A toy's power connector has metal studs on a plastic roof. One strip under the roof joins two studs of one pole and takes that pole's wire. A kit holds four, so 800,000 a year.

Datum: midway between the studs, which stand at x ±4 mm. Their shanks are 3.0 mm across and are rolled over to 4.0 mm below the strip; the grip allows 0.3 mm for it. The other pole's strip runs parallel, 8 mm away at -y. At the strip's height a housing wall stands at x -6.2 and a corner post begins at y 6.1. The roof has a hollow for a wire's end, 2.2 mm across and 0.4 deep, at (-4, 4.2).

Current: 0.2 A running, 0.6 A stalled. The roof must not be heated when the wire goes on. The same piece must serve both poles, one copy turned over.

A flat stamping works either way up, so one tool makes both poles. Brass carries the current, solders well and bears rolling over; 4 µm of tin keeps it solderable in store, over 2.5 µm of nickel that holds back the brass's zinc.

The strip is 12.2 x 4.4 mm and 0.3 thick. The width covers the 4.0 mm rolled ends and leaves 3.6 mm to the other pole. At a 3.1 mm hole, the metal left is (4.4 - 3.1) x 0.3 = 0.39 mm², so a stall gives 0.6 / 0.39 = 1.5 A/mm², which hardly warms it.

The wire has a tag of its own, 2.2 mm wide, with a 0.9 mm hole under the roof's hollow. It is soldered there before the strip is riveted, so no heat reaches the plastic. The tag ends at y 5.3, 0.8 mm short of the post, and the strip at x -6.1, 0.1 mm short of the wall. The corners are rounded, and tumbling takes off the burrs.

The part in CadQuery (millimetres):

```python
"""Contact strip. Joins the two studs of one pole. Its wire is soldered on before it is riveted, so that no heat reaches the plastic."""

import cadquery as cq

PITCH = 8
SHANK_HOLE = 3.1
STRIP_L, STRIP_W, STRIP_T, STRIP_TAG = 12.2, 4.4, 0.3, 4.2
TAG_W = 2.2
TAG_HOLE = 0.9


def stamping(corners, holes, thickness):
    """A flat outline from (x, y, radius) corners, less (x, y, diameter) holes."""
    flat = cq.Workplane("XY").polyline([corner[:2] for corner in corners]).close().extrude(thickness / 2, both=True)
    for x, y, radius in corners:
        if radius:
            flat = flat.edges("|Z").edges(cq.selectors.NearestToPointSelector((x, y, 0))).fillet(radius)
    for x, y, d in holes:
        flat = flat.faces(">Z").workplane(origin=(x, y, 0)).hole(d)
    return flat


def strip_flat():
    x, y, tag, end = STRIP_L / 2, STRIP_W / 2, TAG_W / 2 - PITCH / 2, STRIP_TAG + TAG_W / 2
    corners = [(-x, -y, 1), (x, -y, 1), (x, y, 1), (tag, y, 0.4), (tag, end, 0.8), (tag - TAG_W, end, 0.8), (tag - TAG_W, y, 0.3), (-x, y, 0.4)]
    return corners, [(-PITCH / 2, 0, SHANK_HOLE), (PITCH / 2, 0, SHANK_HOLE), (-PITCH / 2, STRIP_TAG, TAG_HOLE)]


result = stamping(*strip_flat(), STRIP_T)
```
